Design the gear that changes a toy from running straight to spinning. It rides on a swinging arm, always meshes with an 18-tooth gear at 7.15 mm between centres, and drops into one or other of two 28-tooth gears at 9.65 mm. All are module 0.5, 20°. It must never land tip on tip.

Heights are from the case seam, negative downward. The arm's underside is at −1.8, and its 2.2 mm stub reaches down to −4.5. The 28-tooth gears lie from −5.2 to −2.6. Nothing on the stub keeps the gear from dropping off. Below it is a large gear with its face at −8.9, which is solid to within 0.3 mm of this gear's axis and toothed beyond. In between, from −8.5 to −6.2, another gear's tips come within 1.1 mm of this gear's axis.

Each mesh carries up to 5 N. Grease is present. One per toy, 100,000 toys a year.

The centre distances call for 10 teeth with a profile shift of 0.3, which also thickens these small teeth at the root. They run from −5.2 to −2.4, and their tips are rounded, so that a tooth landing on another slides into the gap.

To keep the gear on its stub, a thin nose reaches down to −8.8, 0.1 mm above the large gear's face, and rides on that. Its end laps the solid part by about 0.4 mm, so it can't drop between the teeth. The nose is 1.4 mm across, so it passes the neighbouring tips by about 0.4 mm. The 3.2 mm collar above it ends at −5.5, clear of that gear's top.

The blind 2.35 mm bore leaves 0.8 mm of wall under the tooth roots. The hub stands 0.4 mm above the teeth, so only the hub touches the arm and the gate's scar runs free.

It is moulded in acetal. A tooth sees roughly 5/(2.6 × 0.5 × 0.25) = 15 MPa.

The model, in CadQuery:

```python
"""Swing gear. Its nose rides on the large gear's face, which keeps it on the stub. The collar ends short of the gear in between, and the nose passes that gear's tips."""

import math
import cadquery as cq

BORE_DRAFT = 0.6
PLAY = 0.2
MODULE, PRESSURE_ANGLE, BACKLASH, PINION_SHIFT = 0.5, 20, 0.05, 0.3
TIP_ROUND = (0.04, 0.05)  # teeth that swing into mesh have no flat land, but a round from under to over the usual tip
SWING_TEETH = 10
SECOND_PLANE = (-11.2, -8.9)
LEFT_PLANE = (-5.2, -2.6)
ARM_PLANE = (-1.8, -0.2)
STUB_D = 2.2
SWING_COLLAR, SWING_NOSE, GATE_ROOM = (3.2, 0.3), 1.4, 0.4  # only the hub meets the arm, so the gate's scar runs free
SWING_PLANE = (LEFT_PLANE[0], ARM_PLANE[0] - PLAY)


def polar(reach, degrees):
    return reach * math.cos(math.radians(degrees)), reach * math.sin(math.radians(degrees))


def teeth(count, z0, z1):
    """Involute spur teeth, the first on +x."""
    shift, (under, over) = PINION_SHIFT, TIP_ROUND
    pitch, alpha = MODULE * count / 2, math.radians(PRESSURE_ANGLE)
    base, root, tip = pitch * math.cos(alpha), pitch - MODULE * (1.25 - shift) - over, pitch + MODULE * (1 + shift / 3) - under
    middle = base + 0.45 * (tip - base)
    at_pitch = (MODULE * (math.pi / 2 + 2 * shift * math.tan(alpha)) - BACKLASH) / (2 * pitch)

    def involute(angle):
        return math.tan(angle) - angle

    def half(r):
        return math.degrees(at_pitch + involute(alpha) - involute(math.acos(base / max(r, base))))

    def spot(r, hand, k):
        return polar(r, 360 * k / count + hand * half(r))

    outline = cq.Workplane("XY", origin=(0, 0, z0)).moveTo(*spot(root, -1, 0))
    for k in range(count):
        outline = (
            outline.lineTo(*spot(base, -1, k))
            .threePointArc(spot(middle, -1, k), spot(tip, -1, k))
            .threePointArc(spot(tip + under + over, 0, k), spot(tip, 1, k))
            .threePointArc(spot(middle, 1, k), spot(base, 1, k))
            .lineTo(*spot(root, 1, k))
            .lineTo(*spot(root, -1, k + 1))
        )
    return outline.close().extrude(z1 - z0)


(z0, z1), (collar_d, collar_l) = SWING_PLANE, SWING_COLLAR
collar_end = z0 - collar_l
lead = 0.15

hub = (
    cq.Workplane("XY", origin=(0, 0, collar_end))
    .circle(collar_d / 2)
    .extrude(z1 - collar_end)
    .faces("<Z")
    .workplane()
    .circle(SWING_NOSE / 2)
    .extrude(collar_end - (SECOND_PLANE[1] + 0.1), taper=BORE_DRAFT)
)

result = (
    hub.union(teeth(SWING_TEETH, z0, z1 - GATE_ROOM))
    .faces(">Z")
    .workplane()
    .hole(STUB_D + 0.15, z1 - (z0 + 0.5))
    .faces(">Z")
    .edges(cq.selectors.RadiusNthSelector(0))
    .chamfer(lead)
)
```
